We have a sheet-steel equipment box, about 17 kg empty, that stands on a vehicle's flat deck. Its rear wall is already screwed to the hull. Two clips are to hold the front wall down and stop it sliding; please design the clip.

It sits outside the box, in the corner between deck and wall. The deck has an M6 thread 25 mm in front of the wall. The wall, 2 mm thick, has a 6.6 mm hole 25 mm above the deck, in line with that thread, and a nut can be held behind it. A soft seal inside the wall pushes it lightly outward.

The vehicle shakes and tilts as it crosses sills, and it is hosed down. Six clips a year.

The corner asks for an angle, and rolled angle in S235 already has the shape. At six a year it is sawn to length, drilled in a jig and painted; a bent part would gain nothing.

The section is 40 × 40 × 4 mm. Each leg has one 6.6 mm hole, 25 mm from the outer corner, to match the deck's thread and the wall's hole. That leaves 15 mm from the hole's centre to the leg's edge, and 21 mm from the other leg's inner face, enough for an M6 head and its key.

The clip is 54 mm long with the holes in the middle, so it presses on a strip of the thin wall and not on one spot. Both legs are the same, so it can't be fitted the wrong way round.

CAD program (FreeCAD, mm):

```python
"""Box clip."""

import FreeCAD as App
import Part
from FreeCAD import Vector

CLEAR = {3: 3.4, 4: 4.5, 5: 5.5, 6: 6.6, 8: 9, 10: 11, 12: 13.5, 16: 17.5}
DOWN = Vector(0, 0, -1)
FRONT = Vector(0, -1, 0)
CLIP_LEG = 40
CLIP_T = 4
CLIP_LONG = 54
CLIP_HOLE = 25


corners = [(0, 0), (CLIP_LEG, 0), (CLIP_LEG, CLIP_T), (CLIP_T, CLIP_T), (CLIP_T, CLIP_LEG), (0, CLIP_LEG)]
profile = Part.makePolygon([Vector(-CLIP_LONG / 2, y, z) for y, z in corners + corners[:1]])
clip = Part.Face(profile).extrude(Vector(CLIP_LONG, 0, 0))
clip = clip.cut(Part.makeCylinder(CLEAR[6] / 2, CLIP_T, Vector(0, CLIP_HOLE, CLIP_T), DOWN))
clip = clip.cut(Part.makeCylinder(CLEAR[6] / 2, CLIP_T, Vector(0, CLIP_T, CLIP_HOLE), FRONT))

result = clip
Part.show(result)
```
